- Rear shell of a robot's forearm, removed for access to finger servos and electronics. One design for both arms.
- Datum: elbow axis; distances run down the forearm, and back from its mid-plane.
- Above: the elbow's rear edge at 44 mm, against which the forearm turns ±82 degrees. In front, the elbow's apron hangs round the forearm, down to 60 mm in the middle and bored to 81.4 mm; this shell's flanks turn in under it.
- Inside: a metal cup, 61 mm across, from 50 to 63 mm down.
- Front shell: 5.4 mm noses on posts 35 mm to each side at 57 mm and 32 mm to each side at 138 mm, with pilot holes for 2.9 mm screws. Printed lengths scatter by ±0.45 mm.
- More pilot holes: in the servo rack, on the middle line at 120 mm, 30 mm back; in the palm, 32 mm to each side at 163 mm, 7 mm back.
- The hand starts at 170.4 mm. It carries 0.2 kg, and guests shake it.
- 120 a year.

I print this shell in nylon, 2.2 mm thick, and paint it. It runs from 44.6 to 170 mm. The top is round, 80 mm across, because it turns under the elbow; the foot widens toward the hand. It is the same left and right, so one print serves both arms.

A collar, 10 mm high and bored to 61.3 mm, sits round the metal cup and centres the shell on the wrist's axis. Seven screws go in from behind. Four join the front shell, one the rack, and two the palm, so a handshake goes into the shell as well.

The sockets for the noses are slots of 5.8 × 6.8 mm, and their screw holes 3.4 × 4.4 mm. All point to the middle of the four posts, so two prints of different length still centre on each other.

The heads lie in 6.2 mm wells. Where six of these break through the curved flanks they would leave thin lips, so they are opened outward there.

CAD program (CadQuery, mm):

```python
"""Forearm back."""

import math
import cadquery as cq

FAR = 2000
CLEAR = {2: 2.4, 2.5: 2.9, 3: 3.4, 4: 4.5, 5: 5.5, 6: 6.6, 8: 9}
POST_D, POST_WELL, POST_FLOOR = 9, 6.2, 3  # screw posts across the seams of printed shells
POST_SOCKET, POST_SLIDE = (5.8, 1.2), 1  # socket for the nose: width, depth
CUFF = 170
PRINTED_WALL = 2.2
SEAM = 0.2
FOREARM_ROWS = [(-182, 45, 41, 41, 2.9), (-170, 42.5, 39.5, 39.5, 2.8), (-150, 38.7, 37.7, 37.7, 2.5), (-127, 37.7, 37.7, 37.7, 2.2), (-100, 39.9, 39.9, 39.9, 2),
                (-70, 40, 40, 40, 2), (-36, 40, 40, 40, 2)]
TWIST_TOP = 44  # from the elbow's axis down to the level that CUP_Z counts from
CUP_D = 61
CUP_Z = (-19, -6)
FOREARM_POSTS = [(-35, -57), (35, -57), (-32, -138), (32, -138)]
FOREARM_STAY = (0, -120)
WELL_LIPS = (9, 15, 24)  # from the seam: where each pair of wells in the forearm's flanks opens outward, so that its lip is 0.8 thick or more
RACK_W = 60
PALM_LUGS, PALM_LUG_Y = [(-32, -163), (32, -163)], (-2, 7)  # they take a handshake into the forearm's shell


def blended(rows, places):
    """Rows at the given places (first column), on curves that pass through the given rows and never overshoot them."""
    rates = [[(v - u) / (b[0] - a[0]) for u, v in zip(a, b)] for a, b in zip(rows, rows[1:])]
    slopes = [rates[0], *([2 * p * q / (p + q) if p * q > 0 else 0 for p, q in zip(a, b)] for a, b in zip(rates, rates[1:])), rates[-1]]
    out = []
    for place in places:
        k = min(max(sum(r[0] <= place for r in rows) - 1, 0), len(rows) - 2)
        h = rows[k + 1][0] - rows[k][0]
        t = (place - rows[k][0]) / h
        out.append([(1 + 2 * t) * (1 - t) ** 2 * a + t * (1 - t) ** 2 * h * p + t * t * (3 - 2 * t) * b + t * t * (t - 1) * h * q
                    for a, b, p, q in zip(rows[k], rows[k + 1], slopes[k], slopes[k + 1])])
    return out


def lengths(line):
    """The distance along a polyline to each of its points."""
    run = [0]
    for a, b in zip(line, line[1:]):
        run.append(run[-1] + math.dist(a, b))
    return run


def even(rows, count):
    """So many rows at even steps along the outline."""
    run = lengths([r[:2] for r in rows])
    return [r[1:] for r in blended([(s, *r) for s, r in zip(run, rows)], [run[-1] * k / (count - 1) for k in range(count)])]


def spaced(line, count):
    """Points that divide a fine polyline into equal steps."""
    run, points = lengths(line), []
    for k in range(count + 1):
        s = run[-1] * k / count
        i = min(sum(r <= s for r in run), len(run) - 1) - 1
        points.append(tuple(u + (v - u) * (s - run[i]) / (run[i + 1] - run[i]) for u, v in zip(line[i], line[i + 1])))
    return points


def arch(half, depth, full):
    """Half of a rounded outline, from (half, 0) over (0, depth) to (-half, 0)."""
    points = []
    for turn in (math.pi * k / 360 for k in range(361)):
        reach = (abs(math.cos(turn)) ** full + abs(math.sin(turn)) ** full) ** (-1 / full)
        points.append((half * reach * math.cos(turn), depth * reach * math.sin(turn)))
    return points


def ring(z, half, front, back, full, count=12):
    """A closed section, anticlockwise from the middle of the back."""
    points = [(x, y, z) for x, y in spaced(arch(half, back, full), count)[:-1]] + [(-x, -y, z) for x, y in spaced(arch(half, front, full), count)[:-1]]
    return points[count // 2:] + points[:count // 2]


def skin(rings, wall=0.0):
    """A smooth solid through rising rings of points, or the room that lies a wall inside it."""
    grid, wires = [[cq.Vector(*p) for p in r] for r in rings], []
    for i, row in enumerate(grid):
        below, above, n, points = grid[max(i - 1, 0)], grid[min(i + 1, len(grid) - 1)], len(row), []
        for j, p in enumerate(row):
            before, after = row[j - 1], row[(j + 1) % n]
            points.append(p - (after - before).cross(above[j] - below[j]).normalized() * wall)
        if i in (0, len(grid) - 1):
            level = sum(p.z for p in points) / n
            points = [cq.Vector(p.x, p.y, level) for p in points]
        wires.append(cq.Wire.assembleEdges([cq.Edge.makeSpline(points, periodic=True, parameters=list(range(n + 1)))]))
    return cq.Workplane(obj=cq.Solid.makeLoft(wires))


def forearm_body(wall=0.0):
    return skin([ring(*row) for row in even(FOREARM_ROWS, 14)], wall)


def slab(x=(-FAR, FAR), y=(-FAR, FAR), z=(-FAR, FAR)):
    """A block between limits."""
    return (
        cq.Workplane()
        .box(abs(x[1] - x[0]), abs(y[1] - y[0]), abs(z[1] - z[0]))
        .translate((sum(x) / 2, sum(y) / 2, sum(z) / 2))
    )


def rods(d, places, y=(-FAR, FAR)):
    """Cylinders along y, between two limits."""
    return cq.Workplane("XZ", origin=(0, y[0], 0)).pushPoints(places).circle(d / 2).extrude(y[0] - y[1])


def seam_slots(body, width, places, depth):
    """Slots that point to the middle of the posts centre one half on the other, though two prints differ in size."""
    middle_x, middle_z = (sum(c) / len(places) for c in zip(*places))
    for x, z in places:
        angle = math.degrees(math.atan2(z - middle_z, x - middle_x))
        body = body.cut(cq.Workplane("XZ").center(x, z).slot2D(POST_SLIDE + width, width, angle).extrude(-depth))
    return body


def seam_screws(body, places):
    """The back half has a socket for the nose and a well for the screw."""
    body = seam_slots(body, POST_SOCKET[0], places, POST_SOCKET[1])
    body = seam_slots(body, CLEAR[3], places, POST_FLOOR)
    return body.cut(rods(POST_WELL, places, (POST_FLOOR, FAR)))


def stay_screws(body, d, places, seat):
    """Wells in a back shell's posts, which are screwed to a part of the frame at y = seat."""
    return (
        body
        .cut(rods(CLEAR[d], places, (seat - 1, FAR)))
        .cut(rods(POST_WELL, places, (seat + POST_FLOOR, FAR)))
    )


COLLAR_Z = (CUP_Z[0] + 1 - TWIST_TOP, CUP_Z[1] - 2 - TWIST_TOP)

room = (
    forearm_body(PRINTED_WALL)
    .cut(rods(POST_D, FOREARM_POSTS))
    .cut(slab(z=COLLAR_Z))
    .cut(rods(POST_D, [FOREARM_STAY], (RACK_W / 2, FAR)))
    .cut(rods(POST_D, PALM_LUGS, (PALM_LUG_Y[1], FAR)))
)

cup = cq.Workplane(origin=(0, 0, COLLAR_Z[0] - 1.5)).circle((CUP_D + 0.3) / 2).extrude(1.5 - COLLAR_Z[0])

p = (
    forearm_body()
    .intersect(slab(y=(SEAM, FAR), z=(-CUFF, -TWIST_TOP - 0.6)))
    .cut(room)
    .cut(cup)
)
p = seam_screws(p, FOREARM_POSTS)
p = stay_screws(p, 3, [FOREARM_STAY], RACK_W / 2)
p = stay_screws(p, 3, PALM_LUGS, PALM_LUG_Y[1])
for k, (x, z) in enumerate(FOREARM_POSTS + PALM_LUGS):
    p = p.cut(slab((x, math.copysign(FAR, x)), (WELL_LIPS[k // 2], FAR), (z - POST_WELL / 2, z + POST_WELL / 2)))

result = p
```
